Please design the layer between a laptop and the metal tray that carries it on a tracked robot. The laptop's flat underside measures 242 x 336 mm, and its centre is the datum. Under it the tray has six windows, each 80 mm along the short side and 78 mm along the long side; they stand two by three about the datum, 100 and 98 mm from centre to centre. Four screw heads, 7.6 mm across and 2.2 mm high, stand up from the tray at ±107 mm along the short side and ±150 mm along the long side; they must never touch the laptop. The laptop's underside should lie no more than 4 mm above the tray, or the side lips no longer hold it. Laptop and load weigh 8 kg and are strapped down. It is there to damp rattling and stop sliding. Ten are needed each year, one per robot.

Foam both damps the rattle and grips the laptop, so one flat sheet is enough. It is cut from 3 mm stock and glued to the tray.

The thickness lies between two limits: over the 2.2 mm screw heads and under the 4 mm that the lips allow. With 3 mm, the straps may squeeze it by 0.8 mm, or 27%, before a head could reach the laptop's underside. The foam must be firm enough for that on the 420 cm² that bear on metal, 53% of the pad; the rest lies over the tray's windows.

Four 12 mm holes give each head 2.2 mm all round, so the pad lies flat even if it is glued down slightly out of place.

The outline is 238 x 332 mm, 2 mm inside the laptop on every side. No edge sticks out to be peeled off, and the corners are rounded to 4 mm for the same reason.

The model, in build123d:

```python
"""Laptop pad."""

from build123d import *

TRAY_POSTS = [(x, y) for x in (110, 324) for y in (-150, 150)]
LAPTOP_X = 217
LAPTOP_SIZE = (242, 336)
LAPTOP_PAD_T = 3
DOWN = (Align.CENTER, Align.CENTER, Align.MAX)
CUT = Mode.SUBTRACT


def top(z):
    return Plane.XY.offset(z)


def drilled(face, spots, d, depth):
    """Holes from a face whose normal points out of the foam."""
    with Locations(face), Locations(*spots):
        Cylinder(d / 2, depth, align=DOWN, mode=CUT)


def shifted(spots, at):
    return [(x + at[0], y + at[1]) for x, y in spots]


def make_pad(length, width, t):
    with BuildPart() as pad:
        with BuildSketch():
            RectangleRounded(length, width, 4)
        extrude(amount=t)
    return pad.part


with BuildPart() as pad:
    add(make_pad(LAPTOP_SIZE[0] - 4, LAPTOP_SIZE[1] - 4, LAPTOP_PAD_T))
    drilled(top(LAPTOP_PAD_T), shifted(TRAY_POSTS, (-LAPTOP_X, 0)), 12, LAPTOP_PAD_T)

result = pad.part
```
